This cover closes the rear of a servo motor over its encoder, to IP65 and at up to about 100 °C; 20,000 a year. From its front rim and the axis, the encoder inside reaches 19.9 mm back and is 56 mm across. The housing, 0.8 mm ahead of the rim behind a 1 mm gasket, is 79.3 mm across its four flat sides, which are 51.3 mm wide; its corners are hollow, to give room to M5 mounting bolts at (31.8, 31.8) and its quarter turns. It offers a 69.6 mm pilot, 2 mm high, and M3 threads at (20.7, 34.4) and its quarter turns; four 7 mm screw heads stand 3.2 mm past the rim at (-21.5, 35.3) and its quarter turns. A 6.5 mm lead leaves at the top through a plate of 27 by 14 mm, centred 43.9 mm above the axis and 6.5 mm back, leaning 25 degrees forward. The plate's two 2.2 mm tapping screws are 17 mm apart, and under it a bush and ferrule need a seat of 9.6 mm, 4.6 mm deep. There is room for 60 mm above the axis and 43 mm behind the rim.

A closed shell with a slanted lead exit suits a moulding. PBT-GF30 stands the heat and the mist. The walls are 2.2 mm, and the inside is 20.5 mm deep, 0.6 mm more than the encoder needs.

Inside, bulges round the screw places come within about 0.2 mm of the housing's pilot and centre the cover. The housing's four screw heads get corners that are open to the outside, so they lie beyond the seal. The cover's own screws sit at the bottom of 6 mm wells, on lugs 3.2 mm thick. Rings 0.8 mm high round them stop the gasket at a 20% squeeze.

The lead's seat is on a turret on top. Three pockets from behind core out a part of it, but round the lead plate's screws it is still moulded up to 6.7 mm thick, three times the walls. Voids can form there, and the drill can open them. So the mould must be gated into the turret, which keeps it packed until it sets, and first mouldings must be sawn through there. One slide from above starts the lead's way. The bush's seat and the screws' pilot holes are square to the slant, across the mould's opening, so they are drilled afterwards. With a plain inside wall, the front edge of the bush's seat would come within 0.35 mm of the inside, too little for a step that the ferrule is pressed on to. So the wall has a pad there, 0.8 mm thick and 12 mm wide, from the rim to the rear wall; it leaves 1.15 mm.

The model, in build123d:

```python
"""Encoder cover. z runs backward from its front rim, and y is up; FRAME_Z, HOUSING_Z, COVER_Z and the z in OUTLET_AT are measured from the motor's mounting face."""

import math
from build123d import *

SQUARE = 80
HALF = SQUARE / 2
LOBE = 26  # half width of each flat side
LOBE_R = 3.5
HOLLOW_R = 8  # the corner hollows give room to M5 mounting bolts
TIE = (-21.5, 35.3)  # one of the four M4 screws at each end of the frame
NOTCH_W = 8.2
FRAME_Z, FRAME_L = 9.5, 89
HOUSING_Z = FRAME_Z + FRAME_L
HOUSING_L = 42
M3_HOLE = 3.4
GASKET_GAP = 0.8
STOP_D = 5.8
COVER_Z, COVER_L, COVER_IN, COVER_DRAFT, COVER_R = HOUSING_Z + HOUSING_L + GASKET_GAP, 22.7, 0.4, 0.7, 1.5
COVER_WALL, BULGE_R = 2.2, 6.3
HEAD_ROOM = 6.7
COVER_SCREW, COVER_LUG_T, COVER_WELL_D = (20.7, 34.4), 3.2, 6
TURRET_W, TURRET_REAR = 28, 45
TURRET_CORES = [(0, 8.6, 4, 7.5), (8.7, 6.4, 4, 11.8)]  # out of the middle, width, height, depth
OUTLET_AT, OUTLET_LEAN = (43.9, 147.8), 25  # y and z of the middle of its seat
OUTLET_L = 14
OUTLET_T = 3
OUTLET_SCREWS = 17
GLAND_D = 9.6
GLAND_L = 2.4
ENCODER_FERRULE = (7.6, 5.8, 2.2)  # crimped on the jacket, and shut in under the bush: flats, bore, length
GLAND_DEPTH = GLAND_L + ENCODER_FERRULE[2]
LEAD_WAY_D, LEAD_WAY_L, OUTLET_PILOT_D, OUTLET_PILOT_L = 7, 11, 1.8, 5.8
SEAT_PAD_W, SEAT_PAD_T = 12, 0.8  # backs the front edge of the bush's seat
LOW = (Align.CENTER, Align.CENTER, Align.MIN)


def tan(angle):
    return math.tan(math.radians(angle))


def turned(point, angle):
    c, s = math.cos(math.radians(angle)), math.sin(math.radians(angle))
    return (point[0] * c - point[1] * s, point[0] * s + point[1] * c)


def fourfold(point):
    return [turned(point, 90 * k) for k in range(4)]


TIES = fourfold(TIE)
LOBES = TIES + fourfold((-TIE[0], TIE[1]))
COVER_SCREWS = fourfold(COVER_SCREW)
OUTLET_HOLES = [(side * OUTLET_SCREWS / 2, 0) for side in (-1, 1)]
SEAT = Plane((0, OUTLET_AT[0], OUTLET_AT[1] - COVER_Z), x_dir=(-1, 0, 0), z_dir=(0, *turned((1, 0), -OUTLET_LEAN)))


def shape(points):
    """A face through points (x, y); a third number rounds that corner."""
    with BuildSketch() as face:
        with BuildLine():
            Polyline(*[p[:2] for p in points], close=True)
        make_face()
        for p in points:
            if len(p) > 2:
                fillet(face.vertices().sort_by_distance((p[0], p[1], 0))[0], p[2])
    return face.sketch if face.faces()[0].normal_at().Z > 0 else Sketch([-face.faces()[0]])


def cross(inset=0.0):
    """The outline with four flat sides and four hollow corners."""
    half, lobe = HALF - inset, LOBE - inset
    corner = [(half, lobe, LOBE_R - inset), (lobe, lobe, HOLLOW_R + inset), (lobe, half, LOBE_R - inset)]
    return shape([(*turned(p, 90 * k), p[2]) for k in range(4) for p in corner])


def drafted(outline, inset, start, length, draft):
    """A body along z whose outline shrinks by the draft."""
    return loft([Plane.XY.offset(start) * outline(inset), Plane.XY.offset(start + length) * outline(inset + length * tan(draft))], ruled=True, mode=Mode.PRIVATE)


def cored(d, depth, draft):
    """What a tapered pin leaves, from z = 0 up."""
    return Solid.make_cone(d / 2, d / 2 - depth * tan(draft), depth)


def tube(outside, bore, length):
    with BuildPart() as part:
        Cylinder(outside / 2, length, align=LOW)
        Cylinder(bore / 2, length, align=LOW, mode=Mode.SUBTRACT)
    return part.part


def cover_room(inset):
    """The cover's inside, which keeps clear of the eight screws."""
    with BuildSketch() as room:
        add(cross(inset))
        with Locations(*LOBES):
            Circle(BULGE_R + inset - COVER_IN - COVER_WALL, mode=Mode.SUBTRACT)
        fillet(room.vertices().filter_by(lambda v: min(math.dist((v.X, v.Y), p) for p in LOBES) < BULGE_R + inset - COVER_IN - COVER_WALL + 0.01), 1.5)
    return room.sketch


def head_rooms():
    """Four open corners, for the heads of the rear housing's screws."""
    x, y, r = TIE[0] + NOTCH_W / 2, TIE[1] - NOTCH_W / 2, NOTCH_W / 2
    with BuildSketch() as rooms:
        with PolarLocations(0, 4):
            add(shape([(x, y, r), (x, y + 3 * r), (x - 3 * r, y + 3 * r), (x - 3 * r, y)]))
    return rooms.sketch


def seat_point(along, above):
    point = SEAT.from_local_coords((0, along, above))
    return (point.Y, point.Z)


def turret_side():
    """The turret from the side (y, z): a slanted seat for the outlet, a ridge behind it, and a slope to the rear."""
    front = -(OUTLET_AT[1] - COVER_Z) / math.cos(math.radians(OUTLET_LEAN))
    back = OUTLET_L / 2 + 0.2
    return [(HALF - 2, 0), seat_point(front, 0), seat_point(back, 0), seat_point(back + 0.1 + OUTLET_T * tan(OUTLET_LEAN), OUTLET_T * 0.95), seat_point(back + 2.4, OUTLET_T * 0.95),
            (TURRET_REAR, COVER_L), (HALF - 4, COVER_L)]


def cover_blank():
    with BuildPart() as blank:
        add(drafted(cross, COVER_IN, 0, COVER_L, COVER_DRAFT))
        fillet(blank.faces().sort_by(Axis.Z)[-1].edges(), COVER_R)
        with BuildPart(mode=Mode.PRIVATE) as turret:
            extrude(Plane.YZ * shape(turret_side()), amount=TURRET_W, both=True)
            with BuildSketch():
                Rectangle(TURRET_W, 2 * SQUARE)
            extrude(amount=COVER_L, taper=COVER_DRAFT, mode=Mode.INTERSECT)
        add(turret.part)
    return blank.part


def cover_inside():
    with BuildPart() as room:
        add(drafted(cover_room, COVER_IN + COVER_WALL, 0, COVER_L - COVER_WALL, COVER_DRAFT))
        fillet(room.faces().sort_by(Axis.Z)[-1].edges(), 0.6)
        extrude(head_rooms(), amount=HEAD_ROOM, taper=COVER_DRAFT)
        with Locations(*[(x, y, HEAD_ROOM) for x, y in fourfold((-COVER_SCREW[0], COVER_SCREW[1] + 0.1))]):
            add(cored(5.4, COVER_L - COVER_WALL - HEAD_ROOM, COVER_DRAFT))
        # the pad under the bush's seat follows the wall's draft
        with BuildSketch() as pad:
            with Locations((0, HALF - COVER_IN - COVER_WALL)):
                Rectangle(SEAT_PAD_W, 2 * SEAT_PAD_T)
        extrude(pad.sketch, amount=COVER_L, taper=-COVER_DRAFT, mode=Mode.SUBTRACT)
    return room.part


def outlet_holes():
    """The bush's seat, the lead's way and two pilot holes, square to the slanted seat; drilled after moulding"""
    with BuildPart() as holes:
        with Locations(SEAT.location * Rot(180, 0, 0)):
            Cylinder(GLAND_D / 2, GLAND_DEPTH, align=LOW)
            Cylinder(LEAD_WAY_D / 2, LEAD_WAY_L, align=LOW)
            with Locations(*OUTLET_HOLES):
                Cylinder(OUTLET_PILOT_D / 2, OUTLET_PILOT_L, align=LOW)
    return holes.part


def turret_core():
    """The pin of the slide, which comes from above and starts the lead's way."""
    return Plane((0, HALF - 4, OUTLET_AT[1] - COVER_Z + 1.5), z_dir=(0, 1, 0)).location * cored(5.4, 16, -1)


def cover_moulding():
    with BuildPart() as cover:
        add(cover_blank())
        add(cover_inside(), mode=Mode.SUBTRACT)
        add(turret_core(), mode=Mode.SUBTRACT)
        with Locations(*[(x, y, COVER_LUG_T) for x, y in COVER_SCREWS]):
            add(cored(COVER_WELL_D, COVER_L - COVER_LUG_T, -0.5), mode=Mode.SUBTRACT)
        with Locations(*COVER_SCREWS):
            add(cored(M3_HOLE, COVER_LUG_T, -1), mode=Mode.SUBTRACT)
        with Locations(*[(x, y, -GASKET_GAP) for x, y in COVER_SCREWS]):
            add(tube(STOP_D, M3_HOLE, GASKET_GAP))
        # the turret is cored out from behind
        for x, width, height, depth in TURRET_CORES:
            with BuildSketch(Plane.XY.offset(COVER_L)) as pocket:
                with Locations(*[(side, HALF - 0.8 + height / 2) for side in {-x, x}]):
                    RectangleRounded(width, height, 0.5)
            extrude(pocket.sketch, amount=depth, dir=(0, 0, -1), taper=0.5, mode=Mode.SUBTRACT)
    return cover.part


with BuildPart() as cover:
    add(cover_moulding())
    add(outlet_holes(), mode=Mode.SUBTRACT)

result = cover.part
```
